An aileron hangs at the back of a small aircraft's wing, and this piece holds its hinges and closes the wing in front of it. Datum: the hinge line, at the aileron's mid-length.

- Bay in the wing: 724 mm long; aileron 720 mm, swinging ±20°. Keep 1 mm ahead of the hinge line.
- Wing skins, inner faces: 15.7 mm above and 15.0 below at 1 mm ahead; 18.3 above and 15.5 below at 13 mm ahead.
- Four hinges at ±107 and ±320 mm, each with a 5 mm round shank that points forward and ends 13 mm ahead of the hinge line, and a 6 mm knuckle that needs room.
- Ribs ahead are cut to suit; there are 54 mm of room.
- Load: about 30 N on each hinge at 55 m/s, and 90 N from the pushrod near the middle, shared by the two inner hinges.
- Outdoor air. 60 a year.

The largest hinge load is about 75 N, 30 from the air and 45 from the pushrod. A light wooden strip carries that easily, and its top and bottom, each 12 mm wide, bond to the skins. I use spruce, sawn from planed strip to 724 mm.

The strip is 12 mm deep fore and aft, which leaves each 5 mm shank about 6 mm of glued seat ahead of its knuckle. Top and bottom are bevelled to the skins, less 0.2 mm for glue, so the section is about 33 mm high in front and 30 mm behind. Its rear face stands 1 mm ahead of the hinge line.

Each hinge gets a 5.1 mm hole right through. At the rear face it opens to 9 mm, 4.5 mm deep before the drill's point, so the knuckle can sink in and the hinge line can stay close to the wing. All eight cuts are drilled from one side.

The rear face, the two sawn ends and the 9 mm pockets stand open to the weather in the aileron's gap, where bare spruce would take up water, swell and in time rot round the hinges. I have them given two coats of exterior varnish after drilling, before the strip goes into the wing. The top and bottom are masked and the 5.1 mm holes plugged meanwhile, as they stay bare for glue.

CAD program (build123d, mm):

```python
"""Aileron spar."""

import math
from collections import namedtuple
from build123d import *

Y = Vector(0, 1, 0)
Z = Vector(0, 0, 1)
GLUE = 0.2
SEAM = 1
CHORD = 480
SKIN = 1.8
UPPER = [(0, 0), (0, 23), (80, 77), (240, 69), (CHORD, 2)]
LOWER = [(0, 0), (0, -27), (80, -28), (240, -8), (CHORD, -2)]
AILERON_L = 720
AILERON_Y = 375
AILERON_Z = 11
FIN_HALF = 16
FIN_Z = (150, 462)
RUDDER_Z, RUDDER_L = 296, 352
TAIL_HALF = 425
ELEVATOR_L = 840
POST = 12
CUT = Mode.SUBTRACT
PITCH = {3: 0.5, 4: 0.7, 5: 0.8, 6: 1, 8: 1.25, 10: 1.5}
Drill = namedtuple("Drill", "at along d depth tapped blind", defaults=(False, False))


def boss(d, at, along, length, mode=Mode.ADD):
    """A round boss, or a hole, from a point along a direction."""
    add(Solid.make_cylinder(d / 2, length, Plane(Vector(at), z_dir=along)), mode=mode)


def drill(holes):
    """Drilled and tapped holes; a blind one ends in the drill's point, or in a core hole three pitches deeper than its thread."""
    for h in holes:
        boss(h.d, h.at, h.along, h.depth, CUT)
        if h.blind and h.tapped:
            boss(h.d - PITCH[h.d], h.at, h.along, h.depth + 3 * PITCH[h.d], CUT)
        elif h.blind:
            add(Solid.make_cone(h.d / 2, 0, 0.3 * h.d, Plane(Vector(h.at) + h.along * h.depth, z_dir=h.along)), mode=CUT)


def bezier(points, t):
    points = [Vector(q) for q in points]
    while len(points) > 2:
        points = [a + (b - a) * t for a, b in zip(points, points[1:])]
    return points[0] + (points[1] - points[0]) * t, (points[1] - points[0]).normalized()


def camber(points, inset=0, end=1, back=None):
    """One face of an aerofoil from its leading edge aft, moved inward by inset, and run on straight to back."""
    steps = [end * k / 20 for k in range(21)]
    inward = math.copysign(1, points[1][1]) * inset
    curve = Edge.make_spline([q + t.cross(Z) * inward for q, t in (bezier(points, s) for s in steps)], parameters=steps)
    return [curve, Edge.make_line(curve @ 1, (back, (curve @ 1).Y))] if back else [curve]


def wing_height(points, y, inset=0):
    return camber(points, inset)[0].intersect(Edge.make_line((y, -100), (y, 100)))[0].Y


def hinge_spots(length):
    return [k * (length - 80) / 6 for k in (-3, -1, 1, 3)]


def hinge_holes(length, y, way, depth):
    """Seats of four pinned hinges, each with room for its knuckle."""
    return [Drill((x, y, 0), way, d, deep, blind=d > 6) for x in hinge_spots(length) for d, deep in ((9, 4.5), (5.1, depth))]


def post_outline(wing):
    """The section of the strip that carries a surface's hinges, from the hinge line."""
    ys = (-SEAM - POST, -SEAM)
    height = lambda points, y, s: wing_height(points, AILERON_Y + y, SKIN + GLUE) - AILERON_Z if wing else s * (FIN_HALF - SKIN - GLUE / 2)
    return [*[(y, height(LOWER, y, -1)) for y in ys], *[(y, height(UPPER, y, 1)) for y in ys[::-1]]]


POSTS = {"aileron": (AILERON_L + 4, AILERON_L), "elevator": (2 * TAIL_HALF, ELEVATOR_L), "rudder": (2 * (FIN_Z[1] - RUDDER_Z), RUDDER_L)}  # its length, and the surface's
kind = "aileron"

length, flap_length = POSTS[kind]
with BuildPart() as p:
    with BuildSketch(Plane.YZ):
        Polygon(*post_outline(kind == "aileron"), align=None)
    extrude(amount=length / 2, both=True)
    drill(hinge_holes(flap_length, -SEAM, -Y, POST))  # then the rear face, ends and 9 mm pockets are varnished

result = p.part
```
